Under the deck of a tilting cradle hangs a servo motor that needs shelter from spatter, on 200 positioners a year. From the tilt axis and the table's axis, the deck's underside is 81 mm up, with M5 threads at X -212 and 100, 55 to either side; the motor's flange is 154 across, the motor ends 91 below the tilt axis, and two grease ports at X -51 and 51 face down and must be reached in service through a removable lid. Leads come in along the tilt axis from the -X end, one lead goes out at the other end, separate sheets close the two long sides, and all must swing inside a radius of 265 mm.

One strip of 1.5 mm sheet, 168 mm wide, is laser cut and bent five times to a trough with two lips. The width leaves 7 mm beside the motor's flange. The lips lie flat on the deck and take its M5 screws, and they are bent first.

The floor lies 238 mm below the tilt axis, so its corners swing at √(238² + 84²) = 252 mm, inside the limit. The lower corner at the -X end is cut off at a slant.

An opening of 128 x 108 mm in the floor puts both grease ports in a straight line with the gun. Four holes beside it take clinch nuts, because the sheet is too thin for an M4 thread.

Each end wall has a 40 mm hole for a grommet: one on the tilt axis, where the leads twist least, and one off centre for the lead that goes out.

The model, in build123d:

```python
"""Motor pan. X runs along the tilt axis from the table's axis, Y up from the shop's floor, which lies 340 under the tilt axis, and Z across. Only the deck's threads are listed with Z up."""

import math
from typing import NamedTuple
from build123d import *

GAUGE_16 = 1.52
PLATE_19 = 19.05
DRILL_POINT = 140
PITCH = {3: 0.5, 4: 0.7, 5: 0.8, 6: 1, 8: 1.25, 10: 1.5, 12: 1.75, 16: 2}
TAP_DRILL = {3: 2.5, 4: 3.3, 5: 4.2, 6: 5, 8: 6.8, 10: 8.5, 12: 10.2, 16: 14}
CLEAR = {3: 3.4, 4: 4.5, 5: 5.5, 6: 6.6, 8: 9, 10: 11, 12: 13.5, 16: 18}
TILT_Z = 340
DECK_Z = 440
PAN_ENDS, PAN_W, PAN_LOW, PAN_CHAMFER = (-197, 85), 168, 102, (57, 98)


class Holes(NamedTuple):
    """Holes that start on a plane and run against its normal. kind: "clear", "tap" or "ream"; sink: a counterbore's diameter and depth.
    lead: a countersink's depth; fine: a fine thread's pitch. In a jig, a blind hole is reamed down to the drill's point."""
    plane: Plane
    spots: list
    d: float
    depth: float
    kind: str = "clear"
    through: bool = False
    sink: tuple = None
    point: float = DRILL_POINT
    lead: float = 0
    fine: float = 0

    @property
    def pitch(self):
        return self.fine or PITCH[self.d]

    @property
    def drill(self):
        return {"clear": self.d, "tap": self.d - self.fine if self.fine else TAP_DRILL.get(self.d), "ream": self.d - (0.2 if self.d <= 13 else 0.5)}[self.kind]

    @property
    def drill_depth(self):
        return self.depth + (0 if self.through or self.kind == "clear" else 2 * self.pitch + 0.5 if self.kind == "tap" else 1.5 * (self.point == DRILL_POINT))

    @property
    def places(self):
        return [self.plane.location * Pos(u, v) for u, v in self.spots]

    @property
    def threads(self):
        ends = [[list(self.plane.from_local_coords((u, v, z))) for z in (0, -self.depth)] for u, v in self.spots]
        return [{"male": False, "d": self.d, "pitch": self.pitch, "from": a, "to": b} for a, b in ends]


def level(z, x=0, y=0, up=1):
    """A plane square to Z, facing up or down."""
    return Plane((x, y, z), (1, 0, 0), (0, 0, up))


def across(x, y=0, z=0, out=1):
    """A plane square to X."""
    return Plane((x, y, z), (0, 1, 0), (out, 0, 0))


def upright(y, x=0, z=0, out=1):
    """A plane square to Y."""
    return Plane((x, y, z), (1, 0, 0), (0, out, 0))


def corners(dx, dy, x=0, y=0):
    return [(x + i * dx / 2, y + j * dy / 2) for i, j in ((1, 1), (-1, 1), (-1, -1), (1, -1))]


def spun(profile, plane=Plane.XY):
    """The solid that a profile of (radius, height) points sweeps about the plane's normal. A third number is a fillet's radius."""
    face = Face(Wire.make_polygon([(p[0], 0, p[1]) for p in profile]))
    for r, z, radius in (p for p in profile if len(p) > 2):
        face = face.fillet_2d(radius, [min(face.vertices(), key=lambda v: math.hypot(v.X - r, v.Z - z))])
    return Solid.revolve(face, 360, Axis.Z).moved(plane.location)


def drill(*patterns):
    """Drills, counterbores, reams or taps each pattern in the part that is being built."""
    for h in patterns:
        top = [(0, 0.5), (h.sink[0] / 2, 0.5), (h.sink[0] / 2, -h.sink[1]), (h.d / 2, -h.sink[1])] if h.sink else [(0, 0.5), (h.d / 2, 0.5)]
        if h.lead:
            top = [(0, 0.5), (h.d / 2 + h.lead + 0.5, 0.5), (h.d / 2, -h.lead)]
        if h.through:
            end = [(h.d / 2, -h.depth - 0.5), (0, -h.depth - 0.5)]
        else:
            step = [(h.d / 2, -h.depth), (h.drill / 2, -h.depth)] if h.kind != "clear" else []
            end = [*dict.fromkeys([*step, (h.drill / 2, -h.drill_depth)]), (0, -h.drill_depth - h.drill / 2 / math.tan(math.radians(h.point / 2)))]
        hole = spun(top + end)
        add([hole.moved(place) for place in h.places], mode=Mode.SUBTRACT)


def slab(outline, plane, height, radius=0.0, draft=0.0):
    """A prism on the plane, from corner points; a third number, or radius, rounds a corner."""
    face = Face(Wire.make_polygon([(p[0], p[1], 0) for p in outline]))
    for x, y, r in ((*p, radius)[:3] for p in outline):
        if r:
            face = face.fillet_2d(r, [min(face.vertices(), key=lambda v: math.hypot(v.X - x, v.Y - y))])
    face = face if face.normal_at().Z * height > 0 else -face
    way = (0, 0, height)
    return (Solid.extrude_taper(face, way, draft) if draft else Solid.extrude(face, way)).moved(plane.location)


class Fold(NamedTuple):
    """Sheet bent along Z: the corners of its right-hand face, the thickness, the inside radius (a corner's third number, if it has one), and its two ends."""
    path: list
    t: float
    r: float
    z: tuple

    def runs(self):
        """Each flat as (start, end, heading), and each bend as (angle, inside radius); a positive angle turns left."""
        points = [Vector(p[0], p[1]) for p in self.path]
        ways = [(b - a).normalized() for a, b in zip(points, points[1:])]
        bends = [(math.degrees(math.atan2(u.cross(v).Z, u.dot(v))), (*p, self.r)[2]) for u, v, p in zip(ways, ways[1:], self.path[1:])]
        backs = [0, *((r + self.t * (a > 0)) * math.tan(math.radians(abs(a) / 2)) for a, r in bends), 0]
        return [(a + w * p, b - w * q, w) for a, b, w, p, q in zip(points, points[1:], ways, backs, backs[1:])], bends

    def solid(self):
        flats, _ = self.runs()
        sides = []
        for off in (0, self.t):
            ends = [[p + Vector(-w.Y, w.X) * off + Vector(0, 0, self.z[0]) for p in (a, b)] for a, b, w in flats]
            sides.append([Edge.make_line(*e) for e in ends] + [Edge.make_tangent_arc(e[1], f[2], g[0]) for e, f, g in zip(ends, flats, ends[1:])] + [ends[0][0], ends[-1][1]])
        caps = [Edge.make_line(sides[0][k], sides[1][k]) for k in (-1, -2)]
        return Solid.extrude(Face(Wire(sides[0][:-2] + sides[1][:-2] + caps)), (0, 0, self.z[1] - self.z[0]))


CLINCH_HOLE = 5.4
PAN_LIP, PAN_TOP, PAN_HOLE = 26, DECK_Z - PLATE_19, 40
DECK_PAN_TAPS = Holes(level(0, up=-1), corners(PAN_ENDS[1] - PAN_ENDS[0] + PAN_LIP + 4, 110, sum(PAN_ENDS) / 2), 5, PLATE_19, "tap", True)
PAN_OUTLINE = [(PAN_ENDS[0], PAN_TOP - GAUGE_16), (PAN_ENDS[0], PAN_LOW + PAN_CHAMFER[1]), (PAN_ENDS[0] + PAN_CHAMFER[0], PAN_LOW), (PAN_ENDS[1], PAN_LOW), (PAN_ENDS[1], PAN_TOP - GAUGE_16)]
PAN = Fold([(PAN_ENDS[0] - PAN_LIP, PAN_TOP - GAUGE_16), *PAN_OUTLINE, (PAN_ENDS[1] + PAN_LIP, PAN_TOP - GAUGE_16)], GAUGE_16, 2, (-PAN_W / 2, PAN_W / 2))
PAN_WAYS = [across(PAN_ENDS[0], TILT_Z, out=-1), across(PAN_ENDS[1], TILT_Z + 19, -56)]  # for the leads
HATCH_OPENING = (128, 108)
HATCH_SCREWS = Holes(upright(PAN_LOW, out=-1), corners(100, 130), 4, GAUGE_16, "tap", True)
HATCH_NUT_HOLES = HATCH_SCREWS._replace(d=CLINCH_HOLE, kind="clear")

with BuildPart() as pan:
    add(PAN.solid())
    drill(Holes(upright(PAN_TOP), DECK_PAN_TAPS.spots, CLEAR[6], GAUGE_16, through=True))
    drill(HATCH_NUT_HOLES, *(Holes(way, [(0, 0)], PAN_HOLE, GAUGE_16, through=True) for way in PAN_WAYS))
    add(slab(corners(*HATCH_OPENING), HATCH_SCREWS.plane, -GAUGE_16, 10), mode=Mode.SUBTRACT)

result = pan.part
```
